One wheel design has to serve all four corners of a small solar toy car, driven at the rear and free at the front.

The datum is the shoulder of the hub that it is pushed onto by hand. From there a hexagon key, 7.58 mm across flats and 7 mm long, points outward. It is straight for its first 2.6 mm, then drafted 1 degree a side to 7.43 mm at its tip. At the front a round sleeve goes on beyond the key, tapering from 7.1 mm to 6.74 mm at 24 mm from the shoulder, with an axle tip to 26.4 mm. The rolling diameter is 50 mm, and the tread's inner edge stands 10 mm out from the shoulder. Nothing may reach further out than 37 mm.

Leaning on the car puts up to 19 N on a wheel, and the drive gives at most 42 mN m. It runs on smooth floors and dry paving, and children pull it off and swap it often. Quantity: 400,000 a year. Keep it light.

A solid wheel of this size would be heavy and would sink as it cools, so this one is a thin ABS shell, injection moulded. A rim, a stepped drum and a hub are joined by eight ribs, which also hold the wheel on the core as the mould opens.

The hub's socket is 7.5 mm across flats, 0.08 mm under the key, and 7.5 mm deep. It is straight for the first 2.6 mm, which grip, and drafted beyond. Behind it a bore that tapers from 7.3 mm lets the front sleeve pass.

The tread is 12.5 mm wide, with 52 grooves 1.6 mm wide and deep. They leave 1.2 mm of rim under them. They start 1.3 mm from the inner edge, and that plain band takes the parting line and the gate.

The drum's face stands 32 mm out from the shoulder, with a 5.6 mm eye in it. Two 4.3 mm pegs on the face, 90 degrees apart, end at 36.5 mm.

The part in CadQuery (millimetres):

```python
"""Wheel. z points outward from the tread's inner edge; the hub's shoulder, the brief's datum, is at z = -10."""

import math
import cadquery as cq


def polar(at, radius, angle):
    return at[0] + radius * math.cos(math.radians(angle)), at[1] + radius * math.sin(math.radians(angle))


WALL = 1.3
DRAFT = 1
CORE_DRAFT = 0.6
LEAD_IN = 0.3
ROUND, ROOT_ROUND = 0.7, 0.4  # in the corners between walls; at the roots of ribs and bosses, and in narrow pockets
LAND = 2.6  # the length over which a seat or peg grips without draft
WHEEL_R, TREAD_W, RIM_R, SHOULDER_R = 25, 12.5, 22.2, 3
GROOVES, GROOVE_W, GROOVE_DEPTH, GROOVE_START = 52, 1.6, 1.6, 1.3
DRUM_R, DRUM_H, DRUM_BEVEL = 16, 22, 2.5
HUB_R, HUB_L, WHEEL_RIBS, WHEEL_RIB_TURN = 11.3, 10, 8, 30
WHEEL_EYE_D, WHEEL_PEG_R, WHEEL_PEG_D, WHEEL_PEG_L = 5.6, 10.3, 4.3, 4.5
SPIGOT_AF, SPIGOT_L = 7.5, 7


def hexagon(flats, z):
    return cq.Workplane("XY", origin=(0, 0, z)).polygon(6, 2 * flats / math.sqrt(3))


def boss(at, d, z0, z1, taper=DRAFT):
    """A round boss or pocket, d across at z0, narrowing to z1."""
    end = d / 2 - slope(z1 - z0, taper)
    return turned([(0, z0), (d / 2, z0), (end, z1), (0, z1)], at)


def turned(profile, at=(0, 0)):
    """Revolves a profile of (r, z) about the upright through at."""
    body = cq.Workplane("XZ").polyline(profile).close().revolve(360, (0, 0, 0), (0, 1, 0))
    return body.translate((at[0], at[1], 0))


def slope(length, angle=DRAFT):
    return abs(length) * math.tan(math.radians(angle))


def peg(at, d, root, tip):
    """A round peg: a land, then draft, then a lead-in."""
    r = d / 2 - slope(tip - root - LAND)
    return turned([(0, root), (d / 2, root), (d / 2, root + LAND), (r, tip - LEAD_IN), (r - LEAD_IN, tip), (0, tip)], at)


def key_socket(flats, mouth, end):
    """The blind socket for a hexagon peg."""
    return (
        hexagon(flats, mouth).extrude(LAND)
        .union(hexagon(flats, mouth + LAND).extrude(end - mouth - LAND, taper=DRAFT))
        .union(hexagon(flats + 2 * LEAD_IN, mouth).extrude(LEAD_IN + 0.1, taper=45))
    )


side, face, moat = TREAD_W - WALL, DRUM_H - WALL, TREAD_W - 1.5

# ribs
rib_top = 0.85
rib_foot = rib_top - slope(DRUM_H + HUB_L, CORE_DRAFT)
blade = (
    cq.Workplane("YZ")
    .polyline([(-rib_foot, -HUB_L), (rib_foot, -HUB_L), (rib_top, DRUM_H), (-rib_top, DRUM_H)])
    .close()
    .extrude(WHEEL_R, both=True)
)
ribs = blade.rotate((0, 0, 0), (0, 0, 1), WHEEL_RIB_TURN)
for k in range(1, WHEEL_RIBS // 2):
    ribs = ribs.union(blade.rotate((0, 0, 0), (0, 0, 1), WHEEL_RIB_TURN + k * 360 / WHEEL_RIBS))
ribs = ribs.intersect(turned([
    (HUB_R - 0.5, 1 - HUB_L), (DRUM_R + 1, 1), (RIM_R + 0.5, 1), (RIM_R + 0.5, side), (DRUM_R + 3, side),
    (DRUM_R + 1.6, moat - 0.5), (DRUM_R - 0.8, moat - 0.5), (DRUM_R - 0.8, face - 1.2),
    (DRUM_R - 2.8, face + 0.6), (HUB_R - 0.5, face + 0.6),
]))

# groove: a half-round inner end and straight flanks, widening outward
groove_x = WHEEL_R - GROOVE_DEPTH + GROOVE_W / 2
groove_h = TREAD_W + 1 - GROOVE_START
groove_end = GROOVE_W / 2 + slope(groove_h, CORE_DRAFT)
groove = (
    cq.Workplane("YZ", origin=(groove_x, 0, GROOVE_START))
    .polyline([(-GROOVE_W / 2, 0), (GROOVE_W / 2, 0), (groove_end, groove_h), (-groove_end, groove_h)])
    .close()
    .extrude(WHEEL_R + 1 - groove_x)
    .union(
        cq.Workplane(obj=cq.Solid.makeCone(GROOVE_W / 2, groove_end, groove_h, angleDegrees=180))
        .rotate((0, 0, 0), (0, 0, 1), 90)
        .translate((groove_x, 0, GROOVE_START))
    )
)

# wheel
section = (
    cq.Sketch()
    .polygon([
        (RIM_R, 0), (WHEEL_R, 0), (WHEEL_R - 0.15, TREAD_W), (DRUM_R + 1.3, TREAD_W), (DRUM_R + 1.1, moat), (DRUM_R, moat),
        (DRUM_R - 0.2, DRUM_H - DRUM_BEVEL), (DRUM_R - 0.2 - DRUM_BEVEL, DRUM_H), (0, DRUM_H),
        (0, -HUB_L), (5.3, -HUB_L), (5.6, face), (HUB_R - 1.3, face), (HUB_R - 1, -HUB_L), (HUB_R, -HUB_L), (HUB_R + 0.3, face),
        (DRUM_R - 3.2, face), (DRUM_R - 1.5, face - 1.7), (DRUM_R - 1.3, moat - WALL), (DRUM_R + 2, moat - WALL), (DRUM_R + 3.5, side),
        (RIM_R - 1.7, side), (RIM_R - 0.15, side - 1.5), (RIM_R, 0),
    ])
    .vertices(cq.selectors.NearestToPointSelector((WHEEL_R, TREAD_W, 0))).fillet(SHOULDER_R).reset()
    .vertices(cq.selectors.NearestToPointSelector((DRUM_R + 1.3, TREAD_W, 0))).fillet(0.9).reset()
    .vertices(cq.selectors.BoxSelector((0, face - 0.01, -1), (WHEEL_R, face + 0.01, 1))).fillet(ROUND).reset()
    .vertices(cq.selectors.BoxSelector((DRUM_R + 3, side - 1.51, -1), (RIM_R, side + 0.01, 1))).fillet(ROUND).reset()
)
wheel = (
    cq.Workplane("XZ")
    .placeSketch(section)
    .revolve(360, (0, 0, 0), (0, 1, 0))
    .rotate((0, 0, 0), (0, 0, 1), WHEEL_RIB_TURN)
    .union(ribs)
)
wheel = (
    wheel.faces("%PLANE and (not |Z)")
    .edges()
    .filter(lambda edge: edge.BoundingBox().zmax > 1.1)
    .fillet(ROOT_ROUND)
)
for angle in (0, 90):
    at = polar((0, 0), WHEEL_PEG_R, angle)
    wheel = wheel.union(peg(at, WHEEL_PEG_D, DRUM_H, DRUM_H + WHEEL_PEG_L))
    wheel = wheel.cut(boss(at, 1.6, DRUM_H + WHEEL_PEG_L, DRUM_H))
wheel = (
    wheel.cut(key_socket(SPIGOT_AF, -HUB_L, SPIGOT_L + 0.5 - HUB_L))
    .cut(boss((0, 0), SPIGOT_AF - 0.2, SPIGOT_L + 0.5 - HUB_L, face, CORE_DRAFT))
    .cut(boss((0, 0), WHEEL_EYE_D, face, DRUM_H))
)
grooves = cq.Workplane("XY").polarArray(0, 0, 360, GROOVES).eachpoint(lambda loc: groove.val().moved(loc))
wheel = wheel.cut(grooves)

result = wheel
```
